Under the dust bag of a vacuuming robot, two round filters must sit in the floor of a sheet-metal chamber, directly above the fan's inlet.

Heights are from the shelf over the fan:
- foam ring on the shelf round the inlet: 50 mm hole, 74 mm outside, 8 mm thick when free; it should be squeezed by 2 to 3 mm
- chamber floor: underside at 23 mm, 1.9 mm thick; its hole can be cut to suit, up to 120 mm
- a drawer passes above, at 46 mm
- filters: pleated, 110 x 20 mm with a pull tab and a soft rim, 110.4 mm across when free, and above it foam, 111 x 6 mm; both lift out upward by hand

The chamber slides in level, over the foam ring, with the piece already in place. Suction reaches 10 kPa. All air must pass the filters. 100 robots a year, one piece each.

Air may leave the chamber only through the filters, so the piece is a cup with one hole in its floor. I print it in PA12 from powder; the steps inside and the collar outside then need no tooling.

The cup's underside stands 5.5 mm above the shelf and squeezes the foam ring by 2.5 mm. Since the chamber slides in level, the lower outer edge has a 2.5 mm chamfer that rides up over the ring. The outlet's lower edge has a 2.5 mm chamfer too: on the way in the hole passes over the near side of the ring, the foam springs up 2.5 mm into it, and a square rear edge would then butt against the foam and could roll or tear it. The floor is 3 mm thick, so that 0.5 mm of the edge is left above the chamfer. The chamfer opens the hole to 55 mm at the underside, and 9.5 mm of the ring's 12 mm width stays fully squeezed.

Inside, a 110 mm bore grips the pleated filter's soft rim. The filter rests on a ledge 5 mm wide, 14 mm above the shelf. At 10 kPa a clogged filter presses with 95 N, only 0.06 MPa on that ledge. Below it a space 5.5 mm deep lets air from the whole filter reach the 50 mm outlet.

With both filters in, the top is at 40 mm, 6 mm under the drawer. Outside, the cup is 115 mm, and a 125 mm collar lies against the chamber floor's underside for the bond.

CAD program (CadQuery, mm):

```python
"""Filter cup. Bonded in the chamber's floor; it holds both filters, and stands on the seal over the fan's eye. The shelf's top is at z = 342, not at 0."""

import cadquery as cq

SHELF_Z = 342
PRINT_WALL = 2.5
BIN = (138, 116)
BIN_Z = 423
EYE_D = 50
SEAL_T = 8
SEAL_SQUEEZE = 2.5
FILTER_D, FILTER_T, FILTER_Z, FOAM_T = 110, 20, 356, 6  # both filters lie in the cup, and lift out upward

CUP_Z, CUP_D, CUP_SEAT = (SHELF_Z + SEAL_T - SEAL_SQUEEZE, FILTER_Z + FILTER_T + FOAM_T), FILTER_D + 2 * PRINT_WALL, BIN_Z - BIN[1] / 2

flange = cq.Workplane("XY", origin=(0, 0, CUP_SEAT - PRINT_WALL)).circle(CUP_D / 2 + 5).extrude(PRINT_WALL)

cup = (
    cq.Workplane("XY", origin=(0, 0, CUP_Z[0]))
    .circle(CUP_D / 2)
    .extrude(CUP_Z[1] - CUP_Z[0])
    .faces("<Z")
    .edges()
    .chamfer(SEAL_SQUEEZE)
    .union(flange)
    .faces(">Z")
    .workplane()
    .hole(FILTER_D, CUP_Z[1] - FILTER_Z)
    .faces(">Z")
    .workplane()
    .hole(FILTER_D - 10, CUP_Z[1] - (CUP_Z[0] + SEAL_SQUEEZE + 0.5))  # the floor keeps 0.5 of the outlet's edge above its chamfer
    .faces(">Z")
    .workplane()
    .hole(EYE_D)
    .faces("<Z")
    .edges(cq.selectors.RadiusNthSelector(0))
    .chamfer(SEAL_SQUEEZE)  # rides up over the seal, which springs into the outlet on the way in
)

result = cup
```
